A short adapter between the upper electrode holder of a spot welding gun and its replaceable cap. It passes force, current and cooling water.
- Datum: the holder's flat end face, 23 mm across.
- Holder's socket: 15.5 mm at the mouth, 1:10 taper, 23 mm deep.
- Cap: 20 mm outside, 15 mm socket, 1:10 taper, 11.5 mm deep; its base sits 20 mm from the datum.
- A 6 mm water tube runs through the middle, and the water returns round it.
- Force: 11 kN at each weld, 13.2 kN at full air pressure. It must not wedge the tapers ever tighter.
- Current: 15 kA at 10 % duty.
- Caps are twisted off by hand, with this part held by a spanner.
- 20 a year.

Left to itself, a 1:10 taper under 13 kN would wedge until the cap split. So both tapers are cut 0.03 mm large. Pushed on by hand they stand 0.3 mm short, and the first squeeze closes them on flat shoulders. From then on the tapers seal and hold, and the shoulders take the rest. The cap's seat has about 123 mm², so even the full 13.2 kN would give only 107 MPa.

Copper carries the current and the heat. The body is 22 mm, inside the holder's 23 mm face and wider than the cap, so the cap's whole rim is supported. An 8 mm bore leaves 1 mm round the water tube for the return.

Flats 19 mm across take the spanner. Two ring grooves, 3 mm wide, cross them. Apart from the flats it is all turned.

The part in CadQuery (millimetres):

```python
"""Upper shank."""

import cadquery as cq

SIDES = (-1, 1)
WEDGE = 0.03
ROD_FLATS = 3
FLAT_L = 12
SHANK_BORE = 8
TAPER, SOCKET_D, SOCKET_GRIP, CAP_TAPER, CAP_GRIP = 0.1, 15.5, 20, 15, 10  # 1:10 electrode tapers, ISO 1089 and ISO 5821
UPPER_SHANK = 20
SHANK_FLATS = 4
SEAT_EDGE = 0.3
UPPER_SHANK_D, SHANK_GROOVES = 22, (5, 12)


def corner(x, z):
    return cq.selectors.NearestToPointSelector((x, z, 0))


def groove(root, crest, z, width):
    """A square groove from z up, between two diameters."""
    return cq.Workplane("XY", origin=(0, 0, z)).circle(crest / 2).circle(root / 2).extrude(width)


def wrench_flats(d, z):
    return (
        cq.Workplane("XY", origin=(0, 0, z))
        .pushPoints([(0, s * (d + d - ROD_FLATS) / 2) for s in SIDES])
        .box(d, d, FLAT_L, centered=(True, True, False))
    )


length = UPPER_SHANK
d = UPPER_SHANK_D
grooves = SHANK_GROOVES

foot, tip = SOCKET_D + WEDGE, CAP_TAPER + WEDGE
foot_end = ((foot - TAPER * SOCKET_GRIP) / 2, -SOCKET_GRIP)
tip_end = ((tip - TAPER * CAP_GRIP) / 2, length + CAP_GRIP)

section = (
    cq.Sketch()
    .polygon([
        (SHANK_BORE / 2, -SOCKET_GRIP),
        foot_end,
        (foot / 2, 0),
        (d / 2, 0),
        (d / 2, length),
        (tip / 2, length),
        tip_end,
        (SHANK_BORE / 2, length + CAP_GRIP),
        (SHANK_BORE / 2, -SOCKET_GRIP),
    ])
    .vertices(">X")
    .chamfer(SEAT_EDGE)
    .reset()
    .vertices(corner(*foot_end) + corner(*tip_end))
    .chamfer(0.5)
    .reset()
)

body = cq.Workplane("XZ").placeSketch(section).revolve(360, (0, 0, 0), (0, 1, 0))
for z in grooves:
    body = body.cut(groove(d - 4, d + 1, z, 3))
body = body.cut(wrench_flats(d, SHANK_FLATS))  # held here while a cap is twisted off

result = body
```
